Three racks of sample boxes, each 140 mm wide, 565 mm deep and 225 mm high, stand side by side on this freezer shelf. They are dragged in and out from the front.

Heights count from the four clip ledges that carry the shelf, depths from the cabinet's front. The clips hang on rails whose faces are 436 mm apart. Each ledge spans 4 to 22 mm inward from its rail. The ledges lie between depths 83 and 667 mm, with 558 mm between the front and rear clips' centres. A crossbar in front of the middle shelf has its top at 15 mm and its back at depth 72 mm; racks must slide out over it. The chamber's back wall is at 697 mm. The clips above come down to 254 mm.

Design for 490 N, spread evenly. A dragged rack pulls with about 27 N and must not bring the shelf along, yet users lift the shelf out to wash it. −86 °C, 70% ethanol. 6,000 a year.

Racks need a smooth surface that clears the crossbar, so I fold one sheet of 1.2 mm stainless 304 into a shallow upturned tray. It bears cold and ethanol, and the plain top wipes clean.

The sides are 20 mm high. This puts the surface 5 mm above the crossbar and leaves 234 mm below the next clips for a 225 mm rack. Their lower edges turn in by 12 mm to rest on the ledges, and this also stiffens them: 490 × 558 / 8 × 17.8 / 13,600 = 45 MPa. The sheet between them sees more, about 0.44 × 0.0019 × 434² / 1.2² = 109 MPa.

The front and back lips are 26 mm high, so they hang 6 mm below the ledges. After 3.5 mm of sliding a lip meets a ledge and stops the shelf. Lifting it by more than 6 mm frees it from the ledges. The middle shelf must rise by more than 15 + 6 = 21 mm, so that its lips also pass over the crossbar.

At 434 mm wide it has 1 mm of play at each rail. Its 594 mm depth carries the whole rack body and stays 6 mm behind the crossbar.

CAD program (build123d, mm):

```python
"""Shelf, drawn upside down: z = 0 is the surface for the racks, and z = 20 rests on the ledges. The origin is at the middle of its width and depth, 375 mm from the cabinet's front; -y is the front."""

from build123d import *

SHELF = (434, 594, 20, 1.2)
SHELF_LIP = 26


def block(x0, x1, y0, y1, z0, z1, mode=Mode.ADD):
    with Locations((x0, y0, z0)):
        Box(x1 - x0, y1 - y0, z1 - z0, align=Align.MIN, mode=mode)


def outline(*corners):
    """A polygon; a third number rounds that corner."""
    with BuildSketch() as shape:
        Polygon(*[c[:2] for c in corners], align=None)
        for x, y, r in (c for c in corners if len(c) > 2):
            fillet(shape.vertices().sort_by_distance((x, y, 0))[0], r)
    return shape.sketch


def strip(t, *line):
    """The section of a bent sheet that lies left of a line; a third number is an inside radius other than t."""
    left = [Vector(a[1] - b[1], b[0] - a[0]).normalized() for a, b in zip(line, line[1:])]
    near, far = [], []
    for corner, a, b in zip(line, left[:1] + left, left + left[-1:]):
        other, r, turn = Vector(corner[:2]) + (a + b) * (t / (1 + a.dot(b))), (*corner, t)[2], a.cross(b).Z
        near.append((*corner[:2], r + t * (turn > 0))[:3 if turn else 2])
        far.append((other.X, other.Y, r + t * (turn < 0))[:3 if turn else 2])
    return outline(*near, *far[::-1])


def tray(w, d, t, front=0, right=0, back=0, left=0):
    """A sheet on z = 0 with flanges folded up. A flange is its height, or its height and how far it stops short of the corners."""
    x0, x1, y0, y1 = 2 * t * bool(left) - w / 2, w / 2 - 2 * t * bool(right), 2 * t * bool(front) - d / 2, d / 2 - 2 * t * bool(back)
    with BuildPart() as sheet:
        block(x0, x1, y0, y1, 0, t)
        for rim, turn, out, start, end in ((right, 0, w / 2, y0, y1), (back, 90, d / 2, -x1, -x0), (left, 180, w / 2, -y1, -y0), (front, 270, d / 2, x0, x1)):
            if rim:
                high, short = rim if isinstance(rim, tuple) else (rim, 0)
                extrude(Rot(0, 0, turn) * Plane.XZ.offset(short - end).location * strip(t, (out - 4 * t, 0), (out, 0), (out, high)), end - start - 2 * short)
    return sheet.part


w, d, high, t = SHELF
with BuildPart() as shelf:
    add(tray(w - 4 * t, d, t, front=SHELF_LIP, back=SHELF_LIP))
    extrude(Plane.XZ * strip(t, (12 - w / 2, high), (-w / 2, high), (-w / 2, 0), (w / 2, 0), (w / 2, high), (w / 2 - 12, high)), d / 2 - 2 * t, both=True)

result = shelf.part
```
